A vane actuator needs its shaft. It swings 183 degrees and meets a shock of 3.8 N m at each end, all of which may pass to the driven hub. z = 0 is the middle of the chamber.

- Two bearings, 6 x 13 x 3.5 mm, have their inner faces at z = ±14.25. They are pressed into the housing halves, which must come apart without force on the balls.
- The chamber ends at ±10.75. Beyond it the shaft runs through 8.2 mm holes, each sealed by a 6.5 x 1 O-ring at ±12.5, against 10 bar.
- The vane is 19 mm high, with an 8 mm bore and a 9 mm counterbore, 1 mm deep, at its top. Two 2.5 mm pins cross into the shaft along x at z = ±4.
- The hub has a slot 4 mm wide in x, 8 mm long in y and 7.5 mm deep, open at the top at z = -19.45. The shaft's end must pass through the lower bearing.
- A fixed disc lies above, at z = 18.05.

The yearly number is 1,500.

The narrowest place decides the material. The end must pass a 6 mm bearing and fit a 4 mm slot, so the tang is 5.8 mm across with flats 3.95 mm apart. The shock puts about 200 MPa of shear into it. Bar of 420 stainless, sold tempered to 600 MPa yield, bears some 350 MPa in shear and needs no hardening afterwards.

The shaft is turned, milled at the tang, reamed for the pins and ground between centres. Its 5.99 mm journals slide in the bearings, and its shoulders stand at ±14.2 mm. That gives 0.1 mm of end float and lets the housing halves come off freely.

The body is 7.98 mm across. An 8.9 mm collar, 1 mm high, sits in the vane's counterbore and sets its height. The O-ring grooves go down to 6.5 mm, which squeezes the cord by 0.15 mm in the 8.2 mm holes. Lead-ins on the shoulders let the rings slide up into place.

The tang reaches 6.5 mm into the slot and stays 1 mm off its floor.

The part in FreeCAD (millimetres):

```python
"""Shaft."""

import math
import FreeCAD as App
import Part
from FreeCAD import Vector

POLE_H = 24.2
MID_H = 17
LOWER_H = 13.5
Z_MID = POLE_H
Z_LOWER = Z_MID + MID_H
LEAD = 0.3
SHORT_LEAD = (0.3, 0.6)
FLOAT = 0.1  # play of what must not be clamped
PRESS = -0.02
JOURNAL_PLAY = 0.01
FIXED_H, TURNING_H = 9.2, 10.8  # heights of the two magnets under the hub, which set its place
LIP_H = 0.5
DISC_T = 0.5
Z_FIXED = LIP_H + DISC_T
Z_SLIP = Z_FIXED + FIXED_H
Z_TURNING = Z_SLIP + DISC_T
Z_HUB = Z_TURNING + TURNING_H
HUB_H = 11.5
SLOT_W = 4
FLOOR_Z = 0.5
CEILING_Z = 8.5
CHAMBER_H = LOWER_H - FLOOR_Z + CEILING_Z
Z_CHAMBER = Z_LOWER + FLOOR_Z + CHAMBER_H / 2
BEARING_BORE = 6
BEARING_W = 3.5
JOURNAL_D = BEARING_BORE - JOURNAL_PLAY
SEAT_DEPTH = 3.5
SHAFT_D, SHAFT_PLAY = 8, 0.02
BEARING_Z = CHAMBER_H / 2 + SEAT_DEPTH
SHOULDER_Z = BEARING_Z - FLOAT / 2
SHAFT_TOP = BEARING_Z + BEARING_W - LEAD
SHAFT_RING, SHAFT_GROOVE_W, SHAFT_GROOVE_Z = (6.5, 1), 1.3, CHAMBER_H / 2 + 1.75  # O-ring 6.5 x 1
TANG_W, TANG_L, TANG_GRIP = SLOT_W - 0.05, 7.5, 6.5
TANG_D, TANG_RAMP = 5.8, 0.5  # passes freely through the lower bearing
SHAFT_TIP = Z_HUB + HUB_H - TANG_GRIP - Z_CHAMBER
COLLAR_D, COLLAR_H = 9, 1
CROSS_HOLE_LEAD = 0.4  # deep enough to run all round on the curved shaft
CENTRE_D, CENTRE_ANGLE = 2, 60  # centre holes for turning and grinding
CENTRE_DEPTH = CENTRE_D / 2 / math.tan(math.radians(CENTRE_ANGLE / 2))
VANE_GAP = 1.25
VANE_H = CHAMBER_H - 2 * VANE_GAP
VANE_PIN, VANE_PIN_ZS = (2.5, 14), (4, -4)
UP, DOWN = Vector(0, 0, 1), Vector(0, 0, -1)


def contour(*corners):
    """(r, z) points of a turned outside, bottom to top. A corner is (diameter, z),
    then its chamfer if it has one: one size, or across and along."""
    ends = [(corners[0][0] - 1, corners[0][1]), *corners, (corners[-1][0] - 1, corners[-1][1])]
    points = []
    for before, (d, z, *size), after in zip(ends, corners, ends[2:]):
        if not size:
            points.append((d / 2, z))
            continue
        for other in (before, after):
            if other[1] == z:
                points.append((d / 2 + math.copysign(size[0], other[0] - d), z))
            else:
                points.append((d / 2, z + math.copysign(size[-1], other[1] - z)))
    return points


def turned(outside):
    """The half section between an outside and the axis, revolved about z."""
    section = [(0, outside[0][1]), *outside, (0, outside[-1][1])]
    points = [Vector(r, 0, z) for r, z in section]
    face = Part.Face(Part.makePolygon(points + points[:1]))
    return face.revolve(Vector(0, 0, 0), UP, 360)


def countersink(mouth, place, direction):
    return Part.makeCone(mouth / 2, 0, mouth / 2, place, direction)


def grooved(d, width, z):
    """A groove round the outside, with its floor on the diameter d and its middle at z."""
    base = Vector(0, 0, z - width / 2)
    return Part.makeCylinder(d, width, base).cut(Part.makeCylinder(d / 2, width, base))


COLLAR_Z = VANE_H / 2 - COLLAR_H
SHAFT_OUTSIDE = contour((TANG_D, SHAFT_TIP, LEAD), (TANG_D, SHAFT_TIP + TANG_L), (JOURNAL_D, SHAFT_TIP + TANG_L + TANG_RAMP),
                        (JOURNAL_D, -SHOULDER_Z), (SHAFT_D - SHAFT_PLAY, -SHOULDER_Z, *SHORT_LEAD),
                        (SHAFT_D - SHAFT_PLAY, COLLAR_Z), (COLLAR_D - FLOAT, COLLAR_Z), (COLLAR_D - FLOAT, VANE_H / 2), (SHAFT_D - SHAFT_PLAY, VANE_H / 2),
                        (SHAFT_D - SHAFT_PLAY, SHOULDER_Z, *SHORT_LEAD), (JOURNAL_D, SHOULDER_Z), (JOURNAL_D, SHAFT_TOP, LEAD))

# Ground journals, two O-ring grooves, a collar for the vane and a tang for the hub
shaft = turned(SHAFT_OUTSIDE)
for z in (-SHAFT_GROOVE_Z, SHAFT_GROOVE_Z):
    shaft = shaft.cut(grooved(SHAFT_RING[0], SHAFT_GROOVE_W, z))

flat_w = (SHAFT_D - TANG_W) / 2
for x in (-SHAFT_D / 2, TANG_W / 2):
    shaft = shaft.cut(Part.makeBox(flat_w, SHAFT_D, TANG_L, Vector(x, -SHAFT_D / 2, SHAFT_TIP)))

for z in VANE_PIN_ZS:
    place, inward = Vector(SHAFT_D / 2, 0, z), Vector(-1, 0, 0)
    shaft = shaft.cut(Part.makeCylinder((VANE_PIN[0] + PRESS) / 2, SHAFT_D, place, inward))
    shaft = shaft.cut(countersink(VANE_PIN[0] + 2 * CROSS_HOLE_LEAD, place, inward))

for z, direction in ((SHAFT_TOP, DOWN), (SHAFT_TIP, UP)):
    shaft = shaft.cut(Part.makeCone(CENTRE_D / 2, 0, CENTRE_DEPTH, Vector(0, 0, z), direction))

result = shaft.removeSplitter()
Part.show(result)
```
